Oil is topped up now and then through an M10 x 1 port in the aluminium reservoir of a hand-held site tool, and this part closes it. The port passes a wall about 14 mm thick at its centre, under a flat pad 15 mm wide, and a copper washer of 10 x 13.5 x 1 mm seals on the pad. The oil is near atmospheric pressure and may reach 70 °C, the tool gets knocked about, and 3,000 are needed each year.

There is almost no pressure to hold, so the plug only has to clamp its washer and survive knocks. Free-cutting steel, turned and blackened, is enough.

The head is 14 mm across, just covering the 13.5 mm washer and staying within the 15 mm pad. It is 5 mm high with a rounded edge, so little stands out to be struck. A 5 mm hexagon socket takes the key, so the head can stay round. It is 3.5 mm deep, and the drilled hole under it goes 0.3 mm further to take the broach's chips.

The shank is 10 mm long. With the washer in place it reaches 9 mm into the wall and stays out of the reservoir. Its first 2 mm are relieved, so the thread doesn't bind before the head seats.

CAD program (CadQuery, mm):

```python
"""Filler plug, M10 x 1. Origin on the axis under the head, which rests on the washer, 1 mm above the pad; z points outward."""

from math import atan2, cos, radians, sin, tan
import cadquery as cq

FILLER_D = 14
FILLER_H = 5
KEY = 5
KEY_DEPTH = 3.5
FILLER_L = 10


def turn(profile):
    """Revolves (radius, z) about Z."""
    return cq.Workplane("XZ").polyline(profile).close().revolve(360, (0, 0, 0), (0, 1, 0))


def drill(top, d, depth, angle=140):
    """A drilled hole with its point."""
    tip = d / 2 / tan(radians(angle / 2))
    return turn([(0, top), (d / 2, top), (d / 2, top - depth), (0, top - depth - tip)])


def hex_socket(top, flats, depth):
    return cq.Workplane("XY", origin=(0, 0, top)).polygon(6, flats / cos(radians(30))).extrude(-depth)


r = FILLER_D / 2
slope = atan2(r - (KEY / 2 + 1), 1)  # of the head's cone, from the vertical
head = (
    cq.Workplane("XZ")
    .moveTo(0, 0)
    .lineTo(r, 0)
    .lineTo(r, FILLER_H - 1 - tan(slope / 2))
    .tangentArcPoint((cos(slope) - 1, sin(slope)))  # corner radius 1
    .lineTo(KEY / 2 + 1, FILLER_H)
    .lineTo(0, FILLER_H)
    .close()
    .revolve(360, (0, 0, 0), (0, 1, 0))
)
shank = turn([(0, -FILLER_L), (4.3, -FILLER_L), (5, 0.7 - FILLER_L), (5, -2), (4.3, -2), (4.3, 0), (0, 0)])

result = (
    head.union(shank)
    .cut(drill(FILLER_H, KEY - 0.05, KEY_DEPTH + 0.3))  # room for the broach's chips
    .cut(hex_socket(FILLER_H, KEY, KEY_DEPTH))
)
```
